In a pallet jig, a plastic block sits in a pocket and a board 100 mm wide is laid on top of it by hand. This part stops the board's end and carries a guide cheek on each of its own ends.

- Datum: the top of the pocket plate at z = 0, the pocket's end wall at y = 0. The stop stands behind that wall, flush with it.
- The board lies at z = 72 to 82 mm.
- The cheeks must stand 101.5 mm apart. Each has two M4 countersunk screws, 12.5 mm behind the wall, at z = 14 and 74 mm.
- The pocket plate is 25 mm thick. It has two M8 threads, tapped right through, at x = ±35 mm, y = 24 mm, and ends at y = 69 mm.
- Screwing jaws come down to z = 94 mm above the board.
- Boards are knocked against it all day.
- 120 a year.

The stop must be higher than the board's top at 82 mm and lower than the jaws at 94 mm. I make it 88 mm high, which leaves 6 mm on either side.

Its length is the cheeks' spacing, 101.5 mm, so the part itself sets the board's 1.5 mm of play and nothing needs adjusting. A depth of 48 mm puts both M8 screws in the middle of the base, where they hold equally well against knocks from either side.

A solid block of 6061 is milled; nothing here justifies a welded or hollow shape. The screw holes are counterbored 24 mm deep. That leaves 64 mm under the head, so a standard M8 x 80 screw has 16 mm of thread in the plate, and its head lies below the top.

The upper edge on the board's side has a 2 mm bevel that leads the board in. Each end has two M4 threads, 12 mm deep, for the cheeks.

The part in OpenSCAD (millimetres):

```openscad
/* End stop. It stands on z = 0; y counts from the middle of its depth, so the pocket's end wall and the board's side are at y = -24. */

$fn = 96;
eps = 0.01;

BOTH = [-1, 1];
CLEARANCE = 9;     // M8
COUNTERBORE = 14;  // M8
BOARD = [100, 740, 10];
JIG_PLAY = 1.5;
JIG_LEAD = 2;
JIG_W = BOARD[0] + JIG_PLAY;
END_STOP = [JIG_W, 48, 88];
END_STOP_HOLES = [-35, 35];
CORNER_STOP = [JIG_W, 25, 105];
JIG_CHEEK_SCREWS = [for (z = [14, 74]) [CORNER_STOP[1] / 2, z]];
END_STOP_GRIP = 64;

w = END_STOP[0];
t = END_STOP[1];
h = END_STOP[2];

// The block, with a lead on the top edge at the board's side
module block() {
    rotate([90, 0, 90])
        linear_extrude(w, center = true)
            polygon([
                [-t / 2, 0],
                [t / 2, 0],
                [t / 2, h],
                [-t / 2 + JIG_LEAD, h],
                [-t / 2, h - JIG_LEAD]
            ]);
}

module bolt_hole() {
    translate([0, 0, -eps])
        cylinder(d = CLEARANCE, h = h + 2 * eps);
    translate([0, 0, END_STOP_GRIP])
        cylinder(d = COUNTERBORE, h = h - END_STOP_GRIP + eps);
}

// A blind hole that runs up from z = 0
module tapped(m, depth) {
    translate([0, 0, -eps])
        cylinder(d = m, h = depth + eps);
}

difference() {
    block();

    for (x = END_STOP_HOLES)
        translate([x, 0, 0])
            bolt_hole();

    for (s = BOTH, p = JIG_CHEEK_SCREWS)
        translate([s * w / 2, p[0] - t / 2, p[1]])
            rotate([0, -90 * s, 0])
                tapped(4, 12);
}
```
